- Three sleeves hold a brake's fixed plate at a set distance from its magnet, and so set how far the armature can move.
- Between the two faces lie the armature (7.0 thick), the lined disc (6.1) and the air gap wanted, 0.3.
- An M6 screw passes through each sleeve and clamps it; the screws stand at 71 mm radius.
- The armature slides along the sleeves in notches 10.3 wide and leans on them when the brake holds.
- Loads per sleeve: up to 150 N sideways; the springs pull 450 N on each screw.
- Dry, with some lining dust.
- 6,000 a year.

Length is what matters here: 0.3 + 7.0 + 6.1 = 13.4 mm. An error in it goes straight into the air gap, so the ends are held to 0.03, a tenth of the gap. All three sleeves then keep the plate parallel to the magnet as well.

The outside is 10 mm, which leaves the armature 0.3 of play in its notches: it slides freely but can't turn far before it leans on the sleeves. The bore is 6.6, a normal clearance for M6, so the wall is 1.7 mm.

A short, round part with one close length is bar work for an automatic lathe. Free-cutting steel 11SMnPb30 turns quickly with short chips, and the sideways load of 150 N asks nothing more of it. Zinc keeps rust off the surface that the armature slides on. The edges are broken 0.3, so no burr adds to the length.

CAD program (CadQuery, mm):

```python
"""Brake sleeve."""

import cadquery as cq

CLEARANCE = {3: 3.4, 4: 4.5, 5: 5.5, 6: 6.6, 8: 9, 10: 11}
AIR_GAP = 0.3
ARMATURE_T = 7
LINING = (98, 128, 1.5)
BOND_T = 0.05
CARRIER_T = 3
LINED_DISC_T = CARRIER_T + 2 * (BOND_T + LINING[2])
SLEEVE_D, SLEEVE_L = 10, AIR_GAP + ARMATURE_T + LINED_DISC_T


def bush(bore, outside, length, edge=0.3):
    return (
        cq.Workplane("XY")
        .circle(outside / 2)
        .circle(bore / 2)
        .extrude(length)
        .faces("<Z or >Z")
        .edges()
        .chamfer(edge)
    )


BRAKE_SLEEVE = (CLEARANCE[6], SLEEVE_D, SLEEVE_L)

result = bush(*BRAKE_SLEEVE)
```
